In a robot's forearm a hollow shaft takes the tilt motion to the wrist, with a second shaft turning inside it. Positions in mm from its driven end:

- Driving wheel: bore 20, key 3 × 8, from 0 to 19; fixed with retaining compound.
- Bearings 20 × 32 × 7 at 20–27 and 290–297.
- Seals 22 × 28 × 4 at 32–36 and 284–288; they keep grease out of the space between.
- Driven gear: bore 20, key 3 × 8, from 301 to 313.
- Inner shaft: Ø14 from 12 onward. At 0–5 its bearing 9 × 17 × 5 sits in this part, and at 5.5–9.5 a seal 10 × 16 × 4.
- The forearm's bore narrows to 25 mm just behind each seal, on the side of the space between.

It carries 4.5 N m at peak and up to 2,450 rpm. Quantity: 1,000 a year.

The shaft starts as drawn C45 tube of 22 mm, so only its ends and bore seats need turning. It is 312 mm long.

Between the bearings it stays at tube size, ground to 21.9 mm. Both seals run there, so this length is hardened. The ends step down to 20.01 mm for the bearings and the gear; under the wheel it is 19.96 mm, which leaves 0.04 mm for the retaining compound.

The 15 mm bore clears the inner shaft by 0.5 mm all round. At the driven end it opens to 16 mm for the small seal and 16.99 mm for the bearing, which grips its 17 mm ring. The edge where the 16 mm begins is drawn sharp and would cut the seal as it is pressed in. It needs a chamfer 0.5 mm long and 0.2 mm deep, which ends where the seal begins. That leaves too little shoulder to stop the bearing, so the bearing is pressed in flush with the shaft's end.

Peak torque twists the 20 mm ends with 4,500 / 1,074 = 4 MPa. The weak place is under the keys, where the seats leave 1 mm of wall. The low torque allows that, and a thicker wall would touch the inner shaft.

The part in build123d (millimetres):

```python
"""Tilt shaft, along z. Its driven end, the brief's zero, is at z = 162."""

import math
from collections import namedtuple
from build123d import *

Bearing = namedtuple("Bearing", "bore outside width seat")
X = Vector(1, 0, 0)
STOCK = 2.5
LEAD_IN = 0.5
SEAT = 0.01
BOND = 0.04
PITCH = {3: 0.5, 4: 0.7, 5: 0.8, 6: 1, 8: 1.25, 10: 1.5, 12: 1.5, 16: 2, 20: 1.5, 45: 1.5}  # M12, M20 and M45 are fine threads


def polar(radius, degrees, about=(0, 0)):
    return about[0] + radius * math.cos(math.radians(degrees)), about[1] + radius * math.sin(math.radians(degrees))


TILT_WHEEL_X = 162
SHAFT_BEARINGS_X = (182, 452)
INNER_SEAL_X = 167.5
SEALS = {160: (180, 8), 110: (130, 8), 90: (110, 12), 80: (90, 5), 75: (85, 5), 60: (80, 8), 45: (65, 8), 22: (28, 4), 20: (26, 4), 10: (16, 4)}  # shaft: outside, width
TUBE_TRACK = 21.9
ROD_TRACK = 10
B689 = Bearing(9, 17, 5, 17 - SEAT)
INNER_SEAL_SEAT = (SEALS[ROD_TRACK][0], TILT_WHEEL_X + B689.width, INNER_SEAL_X + SEALS[ROD_TRACK][1])
TILT_SHAFT = ([(20 - BOND, TILT_WHEEL_X, 181.5), (20 + SEAT, 181.5, 190), (TUBE_TRACK, 193, SHAFT_BEARINGS_X[1]), (20 + SEAT, SHAFT_BEARINGS_X[1], 474)],
              [(B689.seat, TILT_WHEEL_X, INNER_SEAL_SEAT[1]), INNER_SEAL_SEAT, (15, INNER_SEAL_SEAT[2], 474)])
TILT_SHAFT_KEYS = (176.5, 468.5)
KEY = (3, 8)


def on(axis, level, points):
    """Points of a sketch, laid on the plane across "x" (y, z), "y" (x, z) or "z" (x, y)."""
    return [Vector({"x": (level, u, v), "y": (u, level, v), "z": (u, v, level)}[axis]) for u, v in points]


def rim(outline, axis="z", level=0, grow=0):
    """The closed line of arcs and tangents round an outline's circles."""
    rings = [(u, v, r + grow) for u, v, r in outline]
    if len(rings) == 1:
        return Wire.make_circle(rings[0][2], Plane(on(axis, level, [rings[0][:2]])[0], z_dir=on(axis, 1, [(0, 0)])[0]))
    normals = [math.degrees(math.atan2(b[1] - a[1], b[0] - a[0]) - math.acos((a[2] - b[2]) / math.dist(a[:2], b[:2]))) for a, b in zip(rings, rings[1:] + rings[:1])]
    edges = []
    for k, (a, b) in enumerate(zip(rings, rings[1:] + rings[:1])):
        start, sweep = normals[k - 1], (normals[k] - normals[k - 1]) % math.copysign(360, a[2])
        edges.append(Edge.make_three_point_arc(*on(axis, level, [polar(a[2], start + sweep * t, a) for t in (0, 0.5, 1)])))
        edges.append(Edge.make_line(*on(axis, level, [polar(a[2], normals[k], a), polar(b[2], normals[k], b)])))
    return Wire(edges)


def sketch(outline, axis="z", level=0, grow=0):
    return Face(rim(outline, axis, level, grow))


def half_section(points, plane=Plane.XY):
    """The sketch of (radius, height) points that is revolved about the plane's normal."""
    return Face(Wire.make_polygon([plane.from_local_coords((r, 0, z)) for r, z in points]))


def flank(steps, inside=False):
    """(radius, height) along turned steps, with a lead-in at the ends and on steps of at least 0.75 in radius."""
    way, points = -1 if inside else 1, []
    for k, (d, z0, z1) in enumerate(steps):
        for z, other, inward in ((z0, k - 1, 1), (z1, k + 1, -1)):
            drop = 2 * LEAD_IN
            if 0 <= other < len(steps):
                drop = way * (d - steps[other][0]) / 2 if math.isclose(z, steps[other][2 if other < k else 1]) else 0
            corner = [(d / 2 - way * LEAD_IN, z), (d / 2, z + inward * LEAD_IN)] if d and drop >= 1.5 * LEAD_IN else [(d / 2, z)]
            points += corner[::inward]
    return points


def flanks(turned):
    """Outer and inner flank of a turned piece; a blind bore ends on the axis."""
    (outer, inner), ends = turned, (turned[0][0][1], turned[0][-1][2])
    if not inner:
        return flank(outer), [(0, ends[0]), (0, ends[1])]
    inner = [(0, ends[0], inner[0][1])] * (inner[0][1] > ends[0]) + inner + [(0, inner[-1][2], ends[1])] * (inner[-1][2] < ends[1])
    return flank(outer), flank(inner, inside=True)


def turning(turned, plane=Plane.XY):
    outer, inner = flanks(turned)
    return half_section(outer + inner[::-1], plane)


def tap_drill(d):
    return round(d - PITCH[d] + 0.01, 1)


def cutter(cut):
    """What one hole takes away, under z = 0. A seat, a step deep in a bore or a reamed hole has a lead-in, a blind thread its deeper tap drill."""
    r, low, point = cut.d / 2, -cut.depth, math.tan(math.radians(20))
    if cut.kind == "tap":
        core, floor = tap_drill(cut.d) / 2, low - 2 * PITCH[cut.d]
        side = [(r, STOCK), (r, low), (core, low), (core, floor), (0, floor - core * point)]
    elif cut.kind == "ream":
        side = [(r + 0.3, STOCK), (r + 0.3, 0), (r, -0.3), (r, low), (r - 0.1, low), (r - 0.1, low - 1), (0, low - 1 - (r - 0.1) * point)]
    elif cut.kind in ("seat", "step"):
        side = [(r + LEAD_IN, 0.5), (r + LEAD_IN, 0), (r, -LEAD_IN), (r, low), (0, low)]
    else:
        side = [(r, 1), (r, low), (0, low - r * point * (cut.kind == "pin"))]
    return Solid.revolve(half_section([(0, side[0][1]), *side]), 360, Axis.Z)


def holes(cuts):
    """Cuts a table of machined holes, seats, spot faces and notches into the part being built."""
    for cut in cuts:
        if cut.kind == "notch":
            start, end = cut.at
            extrude(Plane(start + cut.out * STOCK, end - start, cut.out) * sketch([(0, 0, cut.d / 2), ((end - start).length, 0, cut.d / 2)]), cut.depth + STOCK, dir=-cut.out, mode=Mode.SUBTRACT)
            continue
        with Locations(*(Plane(p, z_dir=cut.out) for p in cut.at)):
            add(cutter(cut), mode=Mode.SUBTRACT)


def key_seat(size, radius, along):
    """Sketch on the floor of a parallel key's seat, on the +x side of a shaft along z."""
    w, length = size
    return sketch([(0, along - (length - w) / 2, w / 2), (0, along + (length - w) / 2, w / 2)], "x", radius - w / 2)


turned = TILT_SHAFT
keys = TILT_SHAFT_KEYS
cuts = ()

with BuildPart() as shaft:
    revolve(turning(turned), Axis.Z)
    for along in keys:
        radius = next(round(d) / 2 for d, start, end in turned[0] if start < along < end)
        extrude(key_seat(KEY, radius, along), KEY[0], dir=X, mode=Mode.SUBTRACT)
    holes(cuts)

result = shaft.part
```
